Design the floor, rear and front edge of a desktop controller case with mains inside. Datum: middle of the lower front edge, y rearward, z up. The case is 420 wide and 300 deep.

- Side cheeks, 8 thick, centred on x ±204: M3 threads underneath at y 40 and 260, at the rear at z 60. The line of their sloping front edge meets y 0 at z 16.
- Cover: underside at z 98.5.
- Power supply: M4 at x −165 and −15, y 165 and 215.
- Circuit board centred on x 127, y 175: eight M3 posts, at the corners and mid-sides of a 130 square.
- Rear, all at z 60: mains inlet 47.5 × 27.5 at x −150, its M3 screws at z 40 and 80; D-sub sockets with 9, 25 and 9 poles at x 10, 70 and 150.
- M5 earth stud at x −100, y 268.
- Rubber feet at x ±180, y 30 and 270.

A hand may lean on one end with 100 N. Twenty a year.

All connections sit on the floor or the rear wall, so one sheet bent twice carries them: 1.5 mm steel, laser-cut and powder coated. The cheeks close the sides, which leaves no corners to weld.

The front edge stands 15 mm high, 1 mm below the line of the cheeks' slope, and stiffens the floor. The rear wall ends at 98.2, 0.3 under the cover, so that the cover rests on the cheeks and not on a bent edge.

Leaning on one end puts 100 N on the floor 24 mm outside the feet. Even if only 100 mm of floor takes it, 2400 / (100 × 1.5² / 6) = 64 MPa.

Each D-sub opening is 11.5 high, with a 3.2 mm slot through its ends for the jack posts, so the sockets fit from inside. The inlet's screws get Ø4.2 holes for clinch nuts. The earth stud is pressed into a Ø5 hole, where the paint is masked for bare contact.

CAD program (build123d, mm):

```python
"""Controller tray."""

import math
from build123d import *

UP = (0, 0, 1)
DOWN = (0, 0, -1)
REAR = (0, 1, 0)
RIGHT = (1, 0, 0)
CLEAR = {3: 3.4, 4: 4.5, 5: 5.5, 6: 6.6, 8: 9.0, 10: 11.0}
CLINCH = {3: (4.2, 6.3, 1.5)}  # self-clinching nuts: hole, body, height
STUD_D = 5
SHEET = 1.5
BEND_R = 1.5
CTRL_W = 420
CTRL_D = 300
CTRL_H = 100
CTRL_NOSE = 16
CTRL_CHEEK_X = 204
CTRL_FLOOR_SCREWS = (40, 260)
CTRL_BACK_SCREW = 60
PSU_AT = (-90, 190)
PSU_HOLES = [(x, y) for x in (-75, 75) for y in (-25, 25)]
MAIN_BOARD_AT = (127, 175)
MAIN_BOARD_HOLES = [(x, y) for x in (-65, 0, 65) for y in (-65, 65)] + [(-65, 0), (65, 0)]
SOCKET_Z, INLET_X, INLET_CUT, INLET_PITCH = 60, -150, (47.5, 27.5), 40  # IEC 60320 C14
DSUB = {25: (47.04, 42.5), 9: (24.99, 20.5)}  # IEC 60807 by poles: screw pitch, cut-out length
DSUB_CUT_H = 11.5
SOCKETS = {"D-sub 25 socket": (25, 70), "D-sub 9 socket": (9, 150), "Serial port": (9, 10)}  # for head, buttons and host: poles, x
TRAY_STUD = (-100, 268)
HANGING = (Align.CENTER, Align.CENTER, Align.MAX)


def pose(point, way=UP, across=None):
    """A place whose z axis points along way."""
    return Plane(origin=point, z_dir=way, x_dir=across or (RIGHT if abs(way[0]) < 0.5 else REAR)).location


def on(way, points):
    """Places on a face that looks along way."""
    return Locations(*[pose(point, way) for point in points])


def upright(y):
    """A sketch plane (x, z) at y; it extrudes toward the front."""
    return Plane.XZ.offset(-y)


def span(size, middle=0):
    return middle - size / 2, middle + size / 2


def drilled(d, depth):
    Cylinder(d / 2, depth, align=HANGING, mode=Mode.SUBTRACT)


def outline(corners):
    """A face through corners (x, y) or (x, y, radius)."""
    turns = []
    for before, here, after in zip(corners[-1:] + corners[:-1], corners, corners[1:] + corners[:1]):
        point, radius = Vector(here[:2]), here[2] if len(here) > 2 else 0
        back, ahead = (Vector(before[:2]) - point).normalized(), (Vector(after[:2]) - point).normalized()
        half = math.radians(back.get_angle(ahead)) / 2
        reach = radius / math.tan(half)
        turns.append((point + back * reach, radius and point + (back + ahead).normalized() * (radius / math.sin(half) - radius), point + ahead * reach))
    edges = []
    for (start, middle, end), following in zip(turns, turns[1:] + turns[:1]):
        if middle:
            edges.append(Edge.make_three_point_arc(start, middle, end))
        if (following[0] - end).length > 1e-6:
            edges.append(Edge.make_line(end, following[0]))
    return Face(Wire(edges))


def oblong(xs, ys, radius=0):
    return [(xs[0], ys[0], radius), (xs[1], ys[0], radius), (xs[1], ys[1], radius), (xs[0], ys[1], radius)]


def folded(line, thickness=SHEET, radius=BEND_R):
    """The corners of a bent sheet's section; line is one of its faces, and the metal lies to the left of it."""
    ways = [(Vector(b) - Vector(a)).normalized() for a, b in zip(line, line[1:])]
    near, far = [], []
    for point, before, after in zip(line, ways[:1] + ways, ways + ways[-1:]):
        turn = before.cross(after).Z
        across = Vector(point) + (before + after).rotate(Axis.Z, 90) * (thickness / (1 + before.dot(after)))
        radii = (0, 0) if abs(turn) < 1e-9 else (radius + thickness, radius) if turn > 0 else (radius, radius + thickness)
        near.append((*point, radii[0]))
        far.append((across.X, across.Y, radii[1]))
    return near + far[::-1]


def prism(plane, corners, amount, mode=Mode.ADD):
    """Sketches the corners on the plane and extrudes them along its normal."""
    extrude(plane * outline(corners), amount, dir=plane.z_dir, mode=mode)


with BuildPart() as tray:
    prism(Plane.YZ.offset(-CTRL_W / 2), folded([(0, CTRL_NOSE - 1), (0, 0), (CTRL_D, 0), (CTRL_D, CTRL_H - SHEET - 0.3)]), CTRL_W)
    with on(DOWN, [(x, y, 0) for x in (-CTRL_CHEEK_X, CTRL_CHEEK_X) for y in CTRL_FLOOR_SCREWS] + [(MAIN_BOARD_AT[0] + x, MAIN_BOARD_AT[1] + y, 0) for x, y in MAIN_BOARD_HOLES]):
        drilled(CLEAR[3], SHEET)
    with on(DOWN, [(PSU_AT[0] + x, PSU_AT[1] + y, 0) for x, y in PSU_HOLES]):
        drilled(CLEAR[4], SHEET)
    with on(REAR, [(x, CTRL_D, CTRL_BACK_SCREW) for x in (-CTRL_CHEEK_X, CTRL_CHEEK_X)]):
        drilled(CLEAR[3], SHEET)
    prism(upright(CTRL_D), oblong(span(INLET_CUT[0], INLET_X), span(INLET_CUT[1], SOCKET_Z), 1), SHEET, Mode.SUBTRACT)
    with on(REAR, [(INLET_X, CTRL_D, z) for z in span(INLET_PITCH, SOCKET_Z)]):
        drilled(CLINCH[3][0], SHEET)
    with Locations((*TRAY_STUD, SHEET)):
        drilled(STUD_D, SHEET)
    for poles, x in SOCKETS.values():
        pitch, cut = DSUB[poles]
        prism(upright(CTRL_D), oblong(span(cut, x), span(DSUB_CUT_H, SOCKET_Z), 2), SHEET, Mode.SUBTRACT)
        with BuildSketch(upright(CTRL_D)):  # the jack posts pass through the ends of this slot
            with Locations((x, SOCKET_Z)):
                SlotCenterToCenter(pitch, 3.2)
        extrude(amount=SHEET, mode=Mode.SUBTRACT)

result = tray.part
```
